- Lid over the autopilot and the camera's sockets on top of a foam mapping drone. Users lift it after every flight, without tools.
- Datum: the drone's centre line, and the rear edge of the recess in the foam.
- Recess: 122.6 x 81.6 mm at its narrowest, opening slightly outward, with corner radii of 18.3 mm in front and 22.3 mm behind. Its ledge can be moulded to suit the lid.
- Opening to cover: 86 mm wide, from 16 to 77 mm ahead of the datum.
- The body has four magnets, 6 mm across, facing up 8 mm above the chord plane. They are 28 mm either side at 8.3 mm ahead, and 52 mm either side at 71.3 mm ahead.
- A finger notch in the foam reaches under the rear edge.
- It follows the body's curved skin and may stand up to 0.5 mm proud.
- Air: 15 m/s. Sun and dust. 3,000 a year.

What could lift this lid in flight? At 15 m/s the air's pressure is 138 Pa. Over 0.0099 m² that makes 1.4 N, or 0.35 N for each of four magnets, and suction over the curve might double it. Small 6 x 2 mm discs hold that easily, and a finger still wins, so no latch is needed.

The lid is a curved ASA shell, injection moulded, because ASA keeps its surface in the sun. One millimetre is enough, since the foam ledge carries it all round, except at the finger notch. It is 122 x 81 mm, which leaves at least 0.3 mm to the recess on every side, and its outer face stands 0.2 mm above the skin.

The skin curves away above the flat magnets, so four bosses, 7 mm across at their ends, reach down to them. Each ends 0.1 mm short of its magnet's face. The magnets therefore touch each other first, and no plastic rim holds them apart.

Solid above their magnets, the bosses would make, with the shell, about 4.4 mm of plastic at the rear and 5.6 mm in front. Beside a 1 mm wall such lumps shrink late and leave sink marks in the outer face. The bosses are therefore tubes, whose 6.1 mm pockets run on up to the shell's inner face. Their walls are 0.45 mm thick at the end and about 0.6 mm at most where they meet the shell, 60% of its own. Three ribs in each pocket, 0.5 mm thick at the magnet and about 0.6 mm at the shell, stop the magnet 1.9 mm deep, so that it stands 0.1 mm out of its boss.

The model, in build123d:

```python
"""Avionics cover, where it lies on the drone: x from the centre line, y from the chord plane with the top toward -y, z toward the nose.

The recess's rear edge is at z = 129.7. The drone stands nose up, so the heights of the wing's edges are along z.
"""

import math
from bisect import bisect
from functools import cache
from build123d import *

TOP, BELLY = -1, 1  # the two faces, as ways along y
DRAFT = 0.5  # keeps the bosses' walls thin where they meet the shell
COVER_WALL = 1
GLUE = 0.1
SEAM = 232
SEAM_LEAD, SEAM_TRAIL = 275, 109  # heights of the edges at the seam
LEAD_SWEEP, TRAIL_SWEEP = 10.7, 1
THICKNESS = 0.11
CAMBER = 0.06
REFLEX_AT = 0.7
TRAIL_EDGE = 6
BODY = {
    TOP: [(60, 34, 2, 4), (72, 40, 3, 5), (100, 50, 7.5, 6), (130, 52, 13, 7), (170, 53, 19.5, 7), (210, 58, 26, 5.2), (240, 66, 32, 3.6), (275, 76, 37, 2.6),
          (305, 79, 39, 2.2), (370, 67, 36, 2.1), (405, 59.5, 32, 2), (437, 52.5, 26.5, 2), (460, 43, 20, 2), (475, 30, 14, 2), (484, 1, 9, 2)],
    BELLY: [(60, 30, 14, 4), (72, 34, 17, 4), (100, 43, 22, 4), (130, 56, 34, 5), (152, 64, 37.5, 6), (214, 70, 37.5, 6), (240, 75, 34.5, 5), (275, 79, 30.5, 4.6),
            (305, 79, 30, 4.4), (370, 67, 30, 4), (405, 59.5, 30, 3.2), (437, 52.5, 26.5, 2), (460, 43, 20, 2), (475, 30, 14, 2), (484, 1, 9, 2)],
}
BLEND = 0.5  # fillet between body and wing, as a share of the body's height squared
TAIL_Z, TAIL_ROOT, TAIL_END = 72, 82, 22  # the tail's point: its height, and its half widths at the wing and at the end
COVER_W, COVER_FROM, COVER_TO, COVER_R_FRONT, COVER_R_BACK, COVER_PROUD = 122, 130, 211, 18, 22, 0.2
MAGNETS, MAGNET_Y, MAGNET_D, MAGNET_H, MAGNET_BOSS = [(52, 201), (28, 138)], -8, 6, 2, 7
STOP_L, STOP_T = 1.5, 0.5  # of the ribs that stop a magnet in its boss


def tan(degrees):
    return math.tan(math.radians(degrees))


def between(rows, at, places=None):
    """The row at that place, on curves that pass through the given rows and never overshoot them."""
    places = places or [r[0] for r in rows]
    at = min(max(at, places[0]), places[-1])
    k = min(bisect(places, at), len(rows) - 1) - 1
    rate = lambda i: [(v - u) / (places[i + 1] - places[i]) for u, v in zip(rows[i], rows[i + 1])]
    slope = lambda i: [2 * p * q / (p + q) if p * q > 0 else 0 for p, q in zip(rate(max(i - 1, 0)), rate(min(i, len(rows) - 2)))]
    h = places[k + 1] - places[k]
    t = (at - places[k]) / h
    return [(1 + 2 * t) * (1 - t) ** 2 * a + t * (1 - t) ** 2 * h * p + t * t * (3 - 2 * t) * b + t * t * (t - 1) * h * q
            for a, b, p, q in zip(rows[k], rows[k + 1], slope(k), slope(k + 1))]


def curve(points, ways=None):
    return Edge.make_spline([Vector(p) for p in points], ways and [Vector(w) for w in ways], parameters=list(range(len(points))), scale=False)


def closed(edge, *corners):
    """A wire of that edge, and straight lines through the corners back to its start."""
    stops = [edge @ 1, *map(Vector, corners), edge @ 0]
    return Wire([edge, *(Edge.make_line(a, b) for a, b in zip(stops, stops[1:]))])


def both(points):
    """These points and their mirror images about x = 0, in order round an outline."""
    return [*points, *((-x, *rest) for x, *rest in reversed(points))]


def discs(points, d):
    with BuildSketch() as sketch:
        with Locations(*(tuple(p[:2]) for p in points)):
            Circle(d / 2)
    return sketch.sketch


def stops(at):
    """Three ribs that reach inward from the wall of a magnet's pocket."""
    with BuildSketch() as sketch:
        with Locations(at):
            with PolarLocations(MAGNET_D / 2 - 0.5, 3, 90):
                Rectangle(STOP_L, STOP_T)
    return sketch.sketch


def drawn(sketch, start, end, draft=0):
    """The sketch at z = start, drawn to z = end. It narrows by draft, or widens if that is negative."""
    depth = abs(end - start)
    with BuildPart() as solid:
        with BuildSketch(Plane.XY.offset((start if draft >= 0 else -end) * (1 if end > start else -1))):
            add(sketch)
            if draft < 0:
                offset(amount=depth * tan(-draft), kind=Kind.INTERSECTION)
        extrude(amount=depth, taper=abs(draft))
    return solid.part.fix() if (end > start) == (draft >= 0) else solid.part.fix().mirror(Plane.XY)


def prism(sketch, start, end, draft=0):
    """The same along y, for a sketch in (x, z)."""
    return Plane.XZ * drawn(sketch, -start, -end, draft)


def lead(x):
    return SEAM_LEAD - (abs(x) - SEAM) * tan(LEAD_SWEEP)


def trail(x):
    return SEAM_TRAIL - (abs(x) - SEAM) * tan(TRAIL_SWEEP)


def aerofoil(share, chord, side, thickness=THICKNESS, edge=TRAIL_EDGE):
    """Height of the top or the belly over the chord plane, at that share of the chord."""
    half = 5 * thickness * (0.2969 * share ** 0.5 - 0.126 * share - 0.3516 * share ** 2 + 0.2843 * share ** 3 - 0.1036 * share ** 4)  # NACA
    return chord * (half - side * CAMBER * share * (1 - share) * (1 - share / REFLEX_AT)) + share ** 2 * edge / 2


def smooth_max(a, b, reach):
    return max(a, b) + max(reach - abs(a - b), 0) ** 3 / (6 * reach ** 2)


def tail(x):
    """Height of the centre section's trailing edge."""
    flank = TAIL_Z + (abs(x) - TAIL_END) * (trail(TAIL_ROOT) - TAIL_Z) / (TAIL_ROOT - TAIL_END)
    return -smooth_max(-smooth_max(flank, TAIL_Z, 4), -trail(x), 8)


def height_squared(x, z, side):
    """Of wing and body blended; it is negative ahead of the leading edge."""
    _, half, high, full = between(BODY[side], z)
    chord, back = lead(x) - trail(x), lead(x) - z
    wing = aerofoil(min(back / (lead(x) - tail(x)), 1), chord, side) ** 2 if back > 0 else back * chord * (5 * THICKNESS * 0.2969) ** 2 - back ** 2
    return smooth_max(wing, high ** 2 * (1 - (abs(x) / half) ** full), BLEND * high ** 2)


def surface(x, z, side=TOP):
    return height_squared(x, z, side) ** 0.5


@cache
def cover_skin(depth, margin=5):
    """All that lies deeper than depth under the top's surface, round the avionics cover."""
    reach, heights = COVER_W / 2 + margin, [COVER_FROM - margin + (COVER_TO - COVER_FROM + 2 * margin) * k / 8 for k in range(9)]
    def section(x):
        sink = lambda z: depth * math.hypot(1, (surface(x + 2, z) - surface(x - 2, z)) / 4) if depth > 0 else depth
        return closed(curve([(x, sink(z) - surface(x, z), z) for z in heights]), (x, 1, heights[-1]), (x, 1, heights[0]))
    return Solid.make_loft([section(reach * (k / 24 - 1)) for k in range(49)])


def cover_outline(grow=0):
    with BuildSketch() as sketch:
        with Locations((0, (COVER_FROM + COVER_TO) / 2)):
            Rectangle(COVER_W + 2 * grow, COVER_TO - COVER_FROM + 2 * grow)
        fillet(sketch.vertices().group_by(Axis.Y)[-1], COVER_R_FRONT + grow)
        fillet(sketch.vertices().group_by(Axis.Y)[0], COVER_R_BACK + grow)
    return sketch.sketch


def cover_blank():
    """The cover before its outer face is cut: outline, inner face and the magnets' bosses."""
    with BuildPart() as blank:
        add(prism(cover_outline(), -2, -40))
        add(cover_skin(COVER_WALL - COVER_PROUD), mode=Mode.SUBTRACT)
        for at in both(MAGNETS):
            boss = prism(discs([at], MAGNET_BOSS), MAGNET_Y - GLUE, -35, -DRAFT)
            add(boss - prism(discs([at], MAGNET_D + GLUE), MAGNET_Y, -36, DRAFT))  # a tube, open up to the inner face
            add(prism(stops(at), MAGNET_Y - MAGNET_H, -35, -DRAFT))
    return blank.part


with BuildPart() as cover:
    add(cover_blank())
    add(cover_skin(-COVER_PROUD), mode=Mode.INTERSECT)

result = cover.part
```
